We need the right-hand arm of a pair that presses a tape roller on arriving cartons. The datum is its pivot; (y,z) in mm, y against the cartons' travel, z up.

The pivot is a 7.95 mm shaft in a bought bush, 10 mm outside and 4 mm long, with a 15 mm flange. Three 8 mm cross shafts, tapped M4, butt on the inner face: link pin (-29,-30), pressing roller (-51,-85), guide roller (36,-19). A guide plate's ear, tapped M4, sits at (3.4,-25.3) and (-4.3,-34.5).

The arm swings 61 degrees. Fully out, the pressing roller, 30 mm across, hangs at (-10.5,-98.5), and the carton's front face meets it, with the carton's top edge at z=-59. Only the roller may touch.

Loads: 45 N at the link pin, 15 N at the roller. Another arm passes 4.3 mm outboard of your inner face. Dusty; 400 a year.

With only 4.3 mm to the next arm, this is a flat plate with nothing standing out except the bush's flange. It is laser-cut from 2.5 mm DC01, which leaves 1.8 mm of air, and zinc plated. The bush seat is reamed to 10 mm and has a small lead-in on the outside.

All five screws are countersunk from outside. Their heads lie flush, and their cones centre the three shafts.

The outline runs round the shafts in 8 mm radii, with 11 mm at the pivot. Between the pressing roller and the guide roller it is hollowed with a 16 mm radius. With the arm fully out, a straight edge there would stand about 15 mm ahead of the roller at the height of the carton's top edge, and the carton would strike the plate first. The hollow puts the edge there about 8.5 mm behind the roller's front.

The part in build123d (millimetres):

```python
"""Right entry arm.

Places are (y, z) in the whole tape head, where the pivot is at (303, 102). The plate itself is built about
the pivot, with its X along y, its Y along z and its outer face on top.
"""

import math
from build123d import *

SIDES = (-1, 1)


def step(point, length, angle):
    """The point that lies length from point, angle degrees above +y."""
    return point[0] + length * math.cos(math.radians(angle)), point[1] + length * math.sin(math.radians(angle))


def bearing(start, end):
    return math.degrees(math.atan2(end[1] - start[1], end[0] - start[0]))


def seen_from(origin, point, angle=0):
    """point in a frame that stands at origin and is turned by angle."""
    return step((0, 0), math.dist(origin, point), bearing(origin, point) - angle)


def within(origin, angle, point):
    """The reverse of seen_from."""
    return step(step(origin, point[0], angle), point[1], angle + 90)


SINK_D, SINK_HOLE = 9, 5.5  # countersink for ISO 10642 M4; the wide hole leaves a land in thin plate
BREAK = 0.3  # lead-in of the bush seat
BUSH_SEAT = 10
BUSH_MOUTH = BUSH_SEAT + 2 * BREAK
LUG_DEPTH = 11
LUG_PITCH = 12
LUG_PAIR = [(LUG_DEPTH, side * LUG_PITCH / 2) for side in SIDES]  # depth from the web's back, and place along the web
ENTRY_PIVOT = (303, 102)
ARM_T = 2.5
ENTRY_AXLE = (252, 17)
ENTRY_PIN = (274, 72)  # link pin
GUIDE_AXLE = (339, 83)  # guide roller; on a carton the tape reaches it on a line nearly through the pivot, so that its pull does not lift the pressing roller
GUIDE_MIDDLE, GUIDE_SLOPE = (311, 65), 50  # the tape's side of the guide plate, above the path of the carton's edge
GUIDE_SCREWS = [within(GUIDE_MIDDLE, GUIDE_SLOPE, (v, depth)) for depth, v in LUG_PAIR]
ENTRY_ARM = [(ENTRY_PIVOT, 11), (ENTRY_PIN, 8), (ENTRY_AXLE, 8), ((277, 34), -16), (GUIDE_AXLE, 8)]  # hollowed to clear the carton's edge


def lever(circles, origin=(0, 0)):
    """The outline that runs anticlockwise round (centre, radius) circles; a negative radius is a hollow in the edge."""
    circles = [(seen_from(origin, centre), radius) for centre, radius in circles]
    pairs = list(zip(circles, circles[1:] + circles[:1]))
    normals = [bearing(a, b) - math.degrees(math.acos((r - s) / math.dist(a, b))) for (a, r), (b, s) in pairs]
    with BuildSketch() as sketch:
        with BuildLine():
            for k, ((a, r), (b, s)) in enumerate(pairs):
                way = math.copysign(1, r)
                middle = normals[k - 1] + way * (way * (normals[k] - normals[k - 1]) % 360) / 2
                ThreePointArc(step(a, r, normals[k - 1]), step(a, r, middle), step(a, r, normals[k]))
                Line(step(a, r, normals[k]), step(b, s, normals[k]))
        make_face()
    return sketch.sketch


def from_outside(points, side, t, origin=(0, 0)):
    """Places on the outer face of a left or right plate."""
    return [Location((*seen_from(origin, p), t if side > 0 else 0), (0 if side > 0 else 180, 0, 0)) for p in points]


ENTRY_SHAFTS = [ENTRY_PIN, GUIDE_AXLE, ENTRY_AXLE]


def entry_arm_blank():
    return lever(ENTRY_ARM, ENTRY_PIVOT)


blank = entry_arm_blank()
pivot = ENTRY_PIVOT
screws = ENTRY_SHAFTS + GUIDE_SCREWS
side = 1

with BuildPart() as plate:
    extrude(blank, amount=ARM_T)
    with Locations(*from_outside([(0, 0)], side, ARM_T)):
        CounterSinkHole(BUSH_SEAT / 2, BUSH_MOUTH / 2, counter_sink_angle=90)
    with Locations(*from_outside(screws, side, ARM_T, pivot)):
        CounterSinkHole(SINK_HOLE / 2, SINK_D / 2, counter_sink_angle=90)

result = plate.part
```
